Please design the wheel that turns a hoist rope from nearly level to straight down. It sits above a food tray, so no grease, and no metal dust from rope on metal.

The rope is 2 mm stainless, and its centre must run on a 60 mm diameter. It arrives from a drum and wanders up to 4° to either side. The wheel turns on a 608 bearing (8 x 22 x 7 mm) in the middle of a fork 14 mm wide inside. A fixed pin that keeps slack rope in place has its near surface 33.6 mm from the axis.

Working pull is 49 N; a sudden brake stop makes it 200 N, or about 290 N on the bearing. Rope speed is 0.31 m/s. One per robot, 100 a year.

Acetal runs dry against stainless rope and sheds no metal, and at this quantity it is turned from rod.

The groove's floor lies at a radius of 29 mm, which puts the rope's centre on 60 mm. Its width follows from the wandering rope. The rope leaves the groove over about 14 mm between its own radius and the rim at 33 mm, and at 4° it moves 1 mm sideways there. A 4 mm groove gives a 2 mm rope just that 1 mm on each side. The floor is round.

The 66 mm outside passes the pin by 0.6 mm, too little for the rope to slip through. At 12 mm wide, the wheel has 1 mm on each side in the fork.

The bearing is pressed into a seat 0.08 mm under its size, since acetal gives. A shoulder holds it on one side and a circlip groove on the other.

CAD program (build123d, mm):

```python
"""Sheave."""

from build123d import *

LEAD_IN = 0.5
PRESS = 0.02
B608 = (8, 22, 7, 12.5)
DRUM_PITCH_D = 60
ROPE_D = 2
SHEAVE_D = 66
SHEAVE_W = 12
SHEAVE_GROOVE = 4
SHEAVE_CLIP = 23


def half_section(*points):
    """A turned outline through (radius, z); a third number chamfers that corner."""
    path = []
    for before, here, after in zip(points[-1:] + points[:-1], points, points[1:] + points[:1]):
        corner = Vector(here[:2])
        path += [corner + (Vector(p[:2]) - corner).normalized() * here[2] for p in (before, after)] if len(here) > 2 else [corner]
    with BuildSketch(Plane.XZ) as sketch:
        with BuildLine():
            Polyline(*path, close=True)
        make_face()
    return sketch.sketch


root, half, seat, ring = (DRUM_PITCH_D - ROPE_D) / 2, SHEAVE_W / 2, B608[1] / 2 - 2 * PRESS, B608[2] / 2
with BuildPart() as sheave:
    with BuildSketch(Plane.XZ):
        add(Plane.XZ.to_local_coords(half_section((seat - 1.5, -half), (SHEAVE_D / 2, -half, LEAD_IN), (SHEAVE_D / 2, half, LEAD_IN), (seat, half, LEAD_IN),
                                                 (seat, ring + 1.1), (SHEAVE_CLIP / 2, ring + 1.1), (SHEAVE_CLIP / 2, ring), (seat, ring), (seat, -ring), (seat - 1.5, -ring))))
        with Locations((root + 5, 0)):
            SlotOverall(10, SHEAVE_GROOVE, mode=Mode.SUBTRACT)
    revolve(axis=Axis.Z)

result = sheave.part
```
